This housing joins a robot's roll drive to its bend drive, and both wrist shafts run through it. From the point where the two axes cross, the roll reducer's output face lies 273 mm behind (Ø200, fifteen M12 screws on 168) and the bend reducer's 58 mm to the near side (Ø128 spigot, fifteen M12 on 148). On the far side a bearing cartridge of Ø68, with eight M6 screws on 85, seats against a face at 66 mm. From 67.5 to 99.5 mm behind the crossing, a pair of Ø80 bearings lies on the roll axis. The swinging body's flanks pass at 62 mm near and 70 mm far, and the bridge that joins them at 91 mm from the bend axis, through 120° each way. A load of 5.9 kN acts up to 583 mm from the crossing. Coolant and sand surround it; 150 a year.

The swinging flanks leave a slot 132 mm wide, so the housing becomes a flange, a narrow neck and a round head. Ductile iron suits the shape and the shocks. It is sand-cast, milled at the head and bored along the neck.

The neck is 112 mm wide, which leaves 6 mm to the near flank and 14 to the far one. At its lowest it is 104 mm high round the Ø80 bore. That section, 140 mm behind the crossing, bears 5.9 × 0.723 = 4.3 kN m; on about 146,000 mm³ that is 29 MPa at rest, which leaves plenty for starts.

The head is Ø174 with a Ø124 room for the mitre gears, open to the near side, where the bend reducer closes it. The far wall is 16 mm thick and holds the cartridge. The reducers' seats are ground, because they set how the gears meet. Plugged outlets let old grease out.

The model, in CadQuery:

```python
"""Wrist housing."""

import math
import cadquery as cq


def polar(radius, angle):
    return radius * math.cos(math.radians(angle)), radius * math.sin(math.radians(angle))


def spaced(count, start=0):
    return [start + 360 * k / count for k in range(count)]


def grouped(groups, count, step, start=0):
    """Angles of bolts that stand in evenly spaced groups."""
    return [a + step * (k - (count - 1) / 2) for a in spaced(groups, start) for k in range(count)]


def ring(circle, angles):
    return [polar(circle / 2, a) for a in angles]


LEAD_IN = 0.8
TAPER_PLUG_THREAD = 11
ZERO_D = 8  # each axis has holes that line up at one known angle, where a gauge pin sets its encoder


def outlet_holes(mouth, depth):
    """The way by which old grease leaves, shut by a DIN 906 plug."""
    start = mouth.workplane(offset=1)
    thread = start.circle(10 / 2).extrude(-TAPER_PLUG_THREAD - 1, combine=False)
    return thread.union(start.circle(8 / 2).extrude(-depth - 1.5, combine=False))


FOREARM = 1605
FOREARM_FRONT = 1235
R_OUTPUT = FOREARM_FRONT + 97
R_REDUCER_OUT = 200
R_OUT_CIRCLE, B_OUT_CIRCLE = 168, 148
OUT_BOLTS = grouped(3, 5, 18)
WRIST_BACK, HEAD_R, HEAD_NEAR, HEAD_FAR, HEAD_ROOM, NECK_SHOULDER = R_OUTPUT - FOREARM, 87, 58, 66, 62, 67
NECK_BORE = 80
B_ZERO_R = 276 / 2
FLANGE_R = 108
CARTRIDGE_PILOT = 68
CARTRIDGE_FROM = 50
CARTRIDGE_CIRCLE = 85

# Casting: flange, neck and head
back = WRIST_BACK - 4
flange = cq.Sketch().polygon([
    (back, 0), (back, FLANGE_R), (-226, FLANGE_R), (-218, 92), (-198, 82), (-180, 50), (-180, 0), (back, 0)])
for x, r, radius in [(-226, FLANGE_R, 8), (-218, 92, 5), (-198, 82, 10), (-180, 50, 5)]:
    flange = flange.reset().vertices(cq.selectors.NearestToPointSelector((x, r, 0))).fillet(radius)
flange.reset()


def neck_section(x, y, z):
    outline = cq.Sketch().rect(2 * y, 2 * z).vertices().fillet(22).reset().faces().val().outerWire()
    return outline.moved(cq.Plane.named("YZ", (x, 0, 0)).location)


neck = [(-205, 58, 62), (-178, 56, 54), (-140, 56, 52), (-100, 56, 54), (-50, 56, 64)]  # x, half width, half height

housing = (
    cq.Workplane("XY").placeSketch(flange).revolve(360, (0, 0, 0), (1, 0, 0))
    .union(cq.Workplane(obj=cq.Solid.makeLoft([neck_section(*section) for section in neck])))
    .union(cq.Workplane("XZ", origin=(0, HEAD_FAR, 0)).circle(HEAD_R).extrude(HEAD_FAR + HEAD_NEAR))
)

# Cast rooms in the head and neck
head_room = (
    cq.Workplane("XZ", origin=(0, CARTRIDGE_FROM, 0))
    .circle(HEAD_ROOM).extrude(CARTRIDGE_FROM + HEAD_NEAR + 1)
    .faces(">Y").edges().fillet(3)
)
housing = (
    housing.cut(head_room)
    .cut(cq.Workplane("YZ", origin=(WRIST_BACK - 5, 0, 0)).circle(32).extrude(-40 - (WRIST_BACK - 5)))
    .cut(cq.Workplane("YZ", origin=(-54, 0, 0)).circle(48.5).extrude(34))
)

# Seats for the roll reducer and the neck bearings
r_pilot, neck_r = R_REDUCER_OUT / 2, NECK_BORE / 2
back_seats = (
    cq.Workplane("XY")
    .polyline([
        (back, 0), (back, r_pilot + LEAD_IN), (back + LEAD_IN, r_pilot), (WRIST_BACK, r_pilot),
        (WRIST_BACK, neck_r + LEAD_IN), (WRIST_BACK + LEAD_IN, neck_r), (-NECK_SHOULDER, neck_r), (-NECK_SHOULDER, 0)])
    .close().revolve(360, (0, 0, 0), (1, 0, 0))
)

# Seat for the bend reducer
b_pilot = HEAD_ROOM + 2
near_seat = (
    cq.Workplane("XY")
    .polyline([
        (0, -HEAD_NEAR), (b_pilot + LEAD_IN, -HEAD_NEAR), (b_pilot, -HEAD_NEAR + LEAD_IN),
        (b_pilot, -HEAD_NEAR + 6), (0, -HEAD_NEAR + 6)])
    .close().revolve(360, (0, 0, 0), (0, 1, 0))
)

# Seat for the cartridge
c_pilot = CARTRIDGE_PILOT / 2
far_seat = (
    cq.Workplane("XY")
    .polyline([
        (0, HEAD_FAR), (c_pilot + LEAD_IN, HEAD_FAR), (c_pilot, HEAD_FAR - LEAD_IN),
        (c_pilot, CARTRIDGE_FROM - 0.5), (0, CARTRIDGE_FROM - 0.5)])
    .close().revolve(360, (0, 0, 0), (0, 1, 0))
)
housing = housing.cut(back_seats).cut(near_seat).cut(far_seat)

# Bolt holes
r_bolts = cq.Workplane("YZ", origin=(WRIST_BACK, 0, 0)).pushPoints(ring(R_OUT_CIRCLE, OUT_BOLTS)).circle(12 / 2).extrude(24)
b_bolts = cq.Workplane("XZ", origin=(0, -HEAD_NEAR, 0)).pushPoints(ring(B_OUT_CIRCLE, OUT_BOLTS)).circle(12 / 2).extrude(-21)
cartridge_bolts = (
    cq.Workplane("XZ", origin=(0, HEAD_FAR, 0))
    .polarArray(CARTRIDGE_CIRCLE / 2, 22.5, 360, 8)
    .circle(6 / 2).extrude(HEAD_FAR - CARTRIDGE_FROM + 3)
)
housing = housing.cut(r_bolts).cut(b_bolts).cut(cartridge_bolts)

# Zero holes
roll_zero = cq.Workplane("XZ", origin=(-242, FLANGE_R + 1, 0)).circle(ZERO_D / 2).extrude(12 + 1)
bend_zero = cq.Workplane("XZ", origin=(-B_ZERO_R, -56 - 1, 0)).circle(ZERO_D / 2).extrude(-9 - 1)
housing = housing.cut(roll_zero).cut(bend_zero)

# Grease vent and outlets
vent_y, vent_z = polar(R_OUT_CIRCLE / 2, -60)
vent = cq.Workplane("YZ", origin=(WRIST_BACK, vent_y, vent_z)).circle(12 / 2).extrude(18)
drain_y, drain_z = polar(1, -60)
roll_outlet = cq.Workplane(cq.Plane(
    origin=(WRIST_BACK + 12, FLANGE_R * drain_y, FLANGE_R * drain_z), xDir=(1, 0, 0), normal=(0, drain_y, drain_z)))
head_outlet = cq.Workplane("YZ", origin=(HEAD_R, 0, 0))

result = (
    housing.cut(vent)
    .cut(outlet_holes(roll_outlet, 24))
    .cut(outlet_holes(head_outlet, HEAD_R - HEAD_ROOM + 1))
)
```
